A wafer-handling chamber is pumped down through a valve under its floor. This line joins the valve to the fab's pump connection below.

Datum: centre of the valve's outlet end, which faces sideways.
- Upper neighbour: the valve's plain weld end, 40 outside and 36 inside, axis horizontal.
- Lower neighbour: a pump flange with a weld end of the same 40 and 36, facing straight up. Its centre is 150 ahead of the datum and 775 below it.
- Keep the bore at 34 or more all the way.
- Vacuum inside, room air outside; nitrogen when the chamber is vented. No motion.
- The inside must be clean enough for a base pressure of 1 Pa, with no trapped pockets.
- 60 a year.

The two ends lie at right angles in one upright plane, so a single 90° bend joins them. I bend it from one tube, 40 × 2, in stainless 304. That matches both weld ends and needs no elbow fitting with two more welds to leak.

The centreline radius is 90, or 2.25 diameters. It leaves 60 of straight tube at the valve and 685 above the flange, so both ends stay round for welding. A mandrel supports the bore through the bend. The developed length is 60 + 141 + 685 = 886.

Outside pressure hardly loads the wall: 0.1 MPa × 20/2 = 1 MPa. The 2 mm wall is there to match the weld ends. After bending, the mandrel's oil is washed out with a hot alkaline cleaner, since passivation doesn't remove it. Then the tube is passivated, rinsed with clean water and dried, which leaves the surface clean for vacuum.

The model, in FreeCAD:

```python
"""Chamber roughing line.

The origin is the centre of the valve's inlet, at the underside of the chamber's floor; z points down and y ahead.
The brief's datum, the valve's outlet end, is at (0, 65, 65).
"""

import math
import FreeCAD as App
import Part
from FreeCAD import Vector

REACH = 935
CHAMBER_Z = 980
LOCK_Z = 1165
PUMP_PORTS = [Vector(260, 0, CHAMBER_Z), Vector(REACH - 70, 0, LOCK_Z)]
ROUGHING_D = 40
ROUGHING_BEND = 90
ROUGHING_REACH = 215
ROUGHING_STUB = 65
LINE_WALL = 2
LINE_FOOT = 140


def disc(d, centre, normal):
    """A round face about the centre."""
    return Part.Face(Part.Wire(Part.makeCircle(d / 2, centre, normal)))


def pipe(points, d, wall, radius):
    """A tube, or a rod if wall is 0, bent through the points."""
    corners = [Vector(*p) for p in points]
    start = corners[0]
    way = corners[1] - corners[0]
    section = disc(d, start, way)
    if wall:
        section = section.cut(disc(d - 2 * wall, start, way)).Faces[0]

    parts = []
    for before, here, after in zip(corners, corners[1:], corners[2:]):
        back, ahead = (before - here).normalize(), (after - here).normalize()
        angle = back.getAngle(ahead)
        reach = radius / math.tan(angle / 2)
        run = here + back * reach - start
        parts.append(section.extrude(run))
        section = section.translated(run)

        centre = here + (back + ahead).normalize() * (radius / math.sin(angle / 2))
        axis = ahead.cross(back)
        turn = 180 - math.degrees(angle)
        parts.append(section.revolve(centre, axis, turn))
        section = section.rotated(centre, axis, turn)
        start = here + ahead * reach
    parts.append(section.extrude(corners[-1] - start))
    return parts[0].multiFuse(parts[1:]).removeSplitter()


def roughing_way(k):
    """From the k-th roughing valve down to LINE_FOOT above the floor, in the valve's axes."""
    return [(0, ROUGHING_STUB, ROUGHING_STUB), (0, ROUGHING_REACH, ROUGHING_STUB), (0, ROUGHING_REACH, PUMP_PORTS[k].z - LINE_FOOT)]


result = pipe(roughing_way(0), ROUGHING_D, LINE_WALL, ROUGHING_BEND)
Part.show(result)
```
